These are the treads of a small tracked robot: 528 a year, bolted to a roller chain. Measure outward from the line of the chain's pins.

Every 38.1 mm the chain has a pair of bent lugs. Their outer faces lie at 7 mm; they are 9.5 mm long along the chain and 31 mm wide over both, with holes for M3 22 mm apart. The chain's plates reach 5 mm outside the pin line and are 7.5 mm wide over the outer pair; its pins are 3.7 mm thick and 10.2 mm long. Sprocket teeth 3 mm thick come up between the lugs, to 3 mm outside the pin line. The hull's side is 36 mm inboard of the chain's middle.

One slat may carry half the loaded robot, 64 N, on one edge. Nothing may stick out of the tread to catch on rubble. The workshop will not pay for a die of its own.

At 528 a year, an extruded section saves most of the cutting, but a die of our own is ruled out. A stock 6063-T6 window profile has what is needed: a flat 2 mm web, two outer ribs and a hollow screw port in the middle, where the chain's plates and the sprocket's teeth find room.

It is 64 mm wide, which leaves 4 mm to the hull, and is sawn into 28 mm lengths, with 10 mm gaps between slats. With 64 N on its edge, 21 mm outside the stud, the web sees about 1340 / 16 = 84 MPa.

A milled notch 10 mm long and 31 mm wide cuts through the port, so that the web lies flat on both lugs. Two blind holes, 4.4 mm across and 1.1 mm deep, take concealed-head clinch studs. They leave 0.9 mm of web, so the tread stays smooth.

The ribs run along the direction of travel. They resist side slip but add little grip on a slope, which I accept for a stock profile.

The model, in build123d:

```python
"""Slat."""

import math
from build123d import *

UP = (Align.CENTER, Align.CENTER, Align.MIN)
DOWN = (Align.CENTER, Align.CENTER, Align.MAX)
LUG_HEIGHT = 7
LUG_W = 9.5
LUG_SPAN = 31
LUG_GAUGE = 22
SLAT_W = 64
SLAT_L = 28
SLAT_WEB = 2
RIB_GAUGE, RIB_T, RIB_H = 47, 1.8, 4.5
LIP_H, INNER_RIB_GAUGE = 3, 49
PORT_R, PORT_WALL, PORT_WRAP = 7, 1.5, 160  # outside radius; it stands on the tread's plane
LUG_NOTCH = LUG_W + 0.5
SLAT_STUD_HEAD = (4.4, 1.1)


def slat_sketch():
    """The profile as (x, z); z = 0 is the line of the chain pins."""
    web, face, edge = LUG_HEIGHT, LUG_HEIGHT + SLAT_WEB, SLAT_W / 2
    rib, inner, port = RIB_GAUGE / 2, INNER_RIB_GAUGE / 2, Vector(0, face - PORT_R)
    foot = (math.sqrt(PORT_R ** 2 - (PORT_R - SLAT_WEB) ** 2), web)
    mouth = Vector(0, 1).rotate(Axis.Z, -PORT_WRAP / 2)
    with BuildSketch() as section:
        with BuildLine():
            Polyline((0, face), (rib - RIB_T / 2, face), (rib - RIB_T / 2, face + RIB_H), (rib + RIB_T / 2, face + RIB_H), (rib + RIB_T / 2, face), (edge, face),
                     (edge, web - LIP_H), (edge - RIB_T, web - LIP_H), (edge - RIB_T, web),
                     (inner + RIB_T / 2, web), (inner + RIB_T / 2, web - LIP_H), (inner - RIB_T / 2, web - LIP_H), (inner - RIB_T / 2, web), foot)
            back = RadiusArc(foot, port + mouth * PORT_R, PORT_R)
            tip = TangentArc(back @ 1, port + mouth * (PORT_R - PORT_WALL), tangent=mouth.rotate(Axis.Z, -90))
            RadiusArc(tip @ 1, (0, face - PORT_WALL), PORT_WALL - PORT_R)
            mirror(about=Plane.YZ)
        make_face()
    return section.sketch


SLAT_STUD_POINTS = [(k * LUG_GAUGE / 2, 0, LUG_HEIGHT) for k in (-1, 1)]

with BuildPart() as slat:
    with BuildSketch(Plane.XZ):
        add(slat_sketch())
    extrude(amount=SLAT_L / 2, both=True)
    with Locations((0, 0, LUG_HEIGHT)):  # the lugs lie in this notch
        Box(LUG_SPAN, LUG_NOTCH, LUG_HEIGHT, align=DOWN, mode=Mode.SUBTRACT)
    with Locations(*SLAT_STUD_POINTS):
        Cylinder(SLAT_STUD_HEAD[0] / 2, SLAT_STUD_HEAD[1], align=UP, mode=Mode.SUBTRACT)

result = slat.part
```
